Chips lying in the open channel of a linear module must be pushed aside before they reach the slider's rubber wipers; one piece at each end does this, 6,000 a year. Heights are from the rail's seating face and widths from the centre plane: the channel is 40 mm wide, with screw heads up to 8 mm high, a 12 mm screw turns at 23 mm, and the load sits at 33 mm. The piece lies on the wiper and on the end cap's pads under four M2.5 screws, 9.3 mm out at 28.3 and 7 mm out at 12.5, an M3 grease nipple passes 14.5 mm to one side at 27, and rubber stops strike it 15 mm out at 20 mm height with 341 N in all.

It has to be thin, hard at the edge and able to spring back after the stops strike it, so it is spring steel strip, 1 mm thick. Laser cutting gives the outline from strip that is already hard; tumbling takes off the burrs and blackening follows.

The outline is 38.4 mm wide in the channel, 0.8 mm from each wall, and ends 0.8 mm above the screw heads. The bore is 13 mm, which leaves 0.5 mm round the screw. It touches nothing that moves past it: coarse chips are pushed away, and finer dirt is left to the wiper. It does not reach into the ball tracks.

Above the rail's walls it narrows to 36.4 mm, and its top stays 0.3 mm below the load. Four 2.9 mm holes take the cap screws, so the steel spreads their heads' pressure over the pads. A 3.4 mm hole passes the nipple's thread. The piece is flat and needs no bending.

CAD program (CadQuery, mm):

```python
"""Scraper."""

import cadquery as cq

CLEAR = {2.5: 2.9, 3: 3.4, 4: 4.5, 5: 5.5}
AXIS_H = 23  # the screw's axis, above the rail's seating face
SLIDER_W = 39
SLIDER_TOP_W = 37
SLIDER_LOW, SLIDER_STEP, SLIDER_H = 8.5, 24, 33
CAP_SCREW_UPPER, CAP_SCREW_LOWER = (9.3, 28.3), (7, 12.5)
CAP_INSET = 0.3
CAP_BORE_D = 13
CAP_R = 1.5
NIPPLE_AT = (14.5, 27)
NIPPLE_D = 3
SCRAPER_T = 1
SIDES = (1, -1)
CAP_SCREWS = [(side * y, z) for y, z in (CAP_SCREW_UPPER, CAP_SCREW_LOWER) for side in SIDES]


def slider_section(inset=0):
    """The outline of the slider across the rail, which its caps, seals and scrapers follow."""
    right = [(SLIDER_W / 2 - inset, SLIDER_LOW + inset), (SLIDER_W / 2 - inset, SLIDER_STEP - inset),
             (SLIDER_TOP_W / 2 - inset, SLIDER_STEP - inset), (SLIDER_TOP_W / 2 - inset, SLIDER_H - inset)]
    return right + [(-y, z) for y, z in reversed(right)]


scraper = (
    cq.Workplane("YZ")
    .polyline(slider_section(CAP_INSET)).close()
    .pushPoints([(0, AXIS_H)]).circle(CAP_BORE_D / 2)
    .pushPoints(CAP_SCREWS).circle(CLEAR[2.5] / 2)
    .pushPoints([NIPPLE_AT]).circle(CLEAR[NIPPLE_D] / 2)
    .extrude(SCRAPER_T)
    .edges("|X").edges("<Z or >Z").fillet(CAP_R)
)

result = scraper
```
